This block rides on the hub of a robot's moving link and meets a fixed lug at the end of the travel. It also carries the mark by which the joint is zeroed.

Datum: a flat seat on the hub. X runs along the joint's axis, Y round the hub, Z outward.

- In the seat: M12 threads at (-44, -37) and (-44, 0), 24 mm deep, and a 16 mm dowel at (-14, 0) that stands out 20 mm.
- Two bonded pads, 40 mm across, centred at X 0, Z 24. Their backs lie at Y -15 and Y +15.
- The lug strikes the pad on the -Y side with up to 41 kN. It passes between X -18 and X 37, from Z 4 outward.
- A round pin, 8 x 27 mm, stands at (10, 0) with its head at Z 48. It must stay adjustable until it is fixed.
- Needed: 1,000 a year, for a welding shop.

The pads fix the head of the block: 30 mm thick between their backs, out to X 20, and 46 mm high, so that each pad is backed but for a sliver at the rounded edge.

The lug's push tips the block about its +Y edge. A screw under the head would have a lever of only 15 mm, and the lug sweeps the space in front. So a foot runs out beside the lug's way, from X -59 to -29, and reaches to Y -52. There the outer screw pulls on 52 mm. The moment is 41 kN × 24 mm = 984 N m, so that screw sees about 17 kN. The foot clears the lug by 11 mm.

The 16 mm dowel takes the shear, 204 MPa if it acts alone. Both M12 heads are sunk 21 mm, which leaves 25 mm to clamp.

The zeroing pin has a blind hole 26 mm deep, in which it can be turned and set before bonding. C45 flat bar, milled and powder coated, suits this L shape.

The part in FreeCAD (millimetres):

```python
"""Stop block."""

import math
import FreeCAD as App
import Part
from FreeCAD import Vector

CLEAR = {3: 3.4, 4: 4.5, 5: 5.5, 6: 6.6, 8: 9, 10: 11, 12: 13.5, 16: 17.5, 20: 22}
DRILL_POINT = 140  # carbide drills on the machines
UP, DOWN = Vector(0, 0, 1), Vector(0, 0, -1)


def drill(mouth, axis, d, depth):
    """A blind hole that runs along the axis from its mouth, with a drill point at its end."""
    r = d / 2
    shank = Part.makeCylinder(r, depth + 1, mouth - axis, axis)
    tip = Part.makeCone(r, 0, r / math.tan(math.radians(DRILL_POINT / 2)), mouth + axis * depth, axis)
    return shank.fuse(tip).removeSplitter()


def pin_hole(mouth, axis, d, depth):
    """A reamed hole for a pin that goes in so deep."""
    return drill(mouth, axis, d, depth + 2)


R2_FLANGE = 17
DOWEL_PLAY = 0.03  # a dowel is tight in one piece, and slides into the other
GAUGE_GAP = 1
SHORT_GAUGE = 15
NOTCH_D = 8
NOTCH_LENGTH = 27


def notch_hole(head, out, spare=1):
    """The hole for a notch pin whose head lies in a plane, and stands so far out."""
    return drill(head + DOWN * out, DOWN, NOTCH_D, NOTCH_LENGTH - out + spare)


SHOULDER_ANGLE_R, SHOULDER_ANGLE_RISE = 236, 27
SHOULDER_RIGHT = -55
A2_BUFFER = (40, 28)
A2_BUFFER_Y = -109
A2_BUFFER_SEAT = 15
STOP_BLOCK_R, STOP_BLOCK_HIGH, STOP_BLOCK_FOOT, STOP_BLOCK_M, STOP_BLOCK_SPOTS = 172, 46, (-59, -29, -52), 12, ((-44, -37), (-44, 0))  # the foot: from and to along the axis, and how far round it
BLOCK_PIN, BLOCK_PIN_LENGTH, BLOCK_PIN_IN, BLOCK_PIN_SPOT = 16, 40, 20, (-14, 0)
STOP_BLOCK_GRIP = 25
# x, y and the radius of each corner
STOP_BLOCK_EDGE = [(A2_BUFFER[0] / 2, -A2_BUFFER_SEAT, 2), (A2_BUFFER[0] / 2, A2_BUFFER_SEAT, 2), (STOP_BLOCK_FOOT[0], A2_BUFFER_SEAT, 8), (STOP_BLOCK_FOOT[0], STOP_BLOCK_FOOT[2], 12),
                   (STOP_BLOCK_FOOT[1], STOP_BLOCK_FOOT[2], 12), (STOP_BLOCK_FOOT[1], -A2_BUFFER_SEAT, 8.5)]
A2_NOTCH = Vector(SHOULDER_RIGHT - R2_FLANGE - SHOULDER_ANGLE_RISE - A2_BUFFER_Y, 0, SHOULDER_ANGLE_R - SHORT_GAUGE - GAUGE_GAP - STOP_BLOCK_R)


def make_stop_block():
    corners = [Vector(x, y, 0) for x, y, r in STOP_BLOCK_EDGE]
    stop = Part.Face(Part.makePolygon(corners + corners[:1])).extrude(UP * STOP_BLOCK_HIGH)
    for x, y, r in STOP_BLOCK_EDGE:
        middle = Vector(x, y, STOP_BLOCK_HIGH / 2)
        stop = stop.makeFillet(r, [e for e in stop.Edges if (e.CenterOfMass - middle).Length < 1e-3])

    tools = []
    for x, y in STOP_BLOCK_SPOTS:
        tools.append(Part.makeCylinder(10, STOP_BLOCK_HIGH - STOP_BLOCK_GRIP + 1, Vector(x, y, STOP_BLOCK_GRIP)))
        tools.append(Part.makeCylinder(CLEAR[STOP_BLOCK_M] / 2, STOP_BLOCK_HIGH + 2, Vector(x, y, -1)))
    tools.append(pin_hole(Vector(*BLOCK_PIN_SPOT, 0), UP, BLOCK_PIN + DOWEL_PLAY, BLOCK_PIN_LENGTH - BLOCK_PIN_IN))
    tools.append(notch_hole(A2_NOTCH, A2_NOTCH.z - STOP_BLOCK_HIGH))
    for tool in tools:
        stop = stop.cut(tool)
    return stop


result = make_stop_block()
Part.show(result)
```
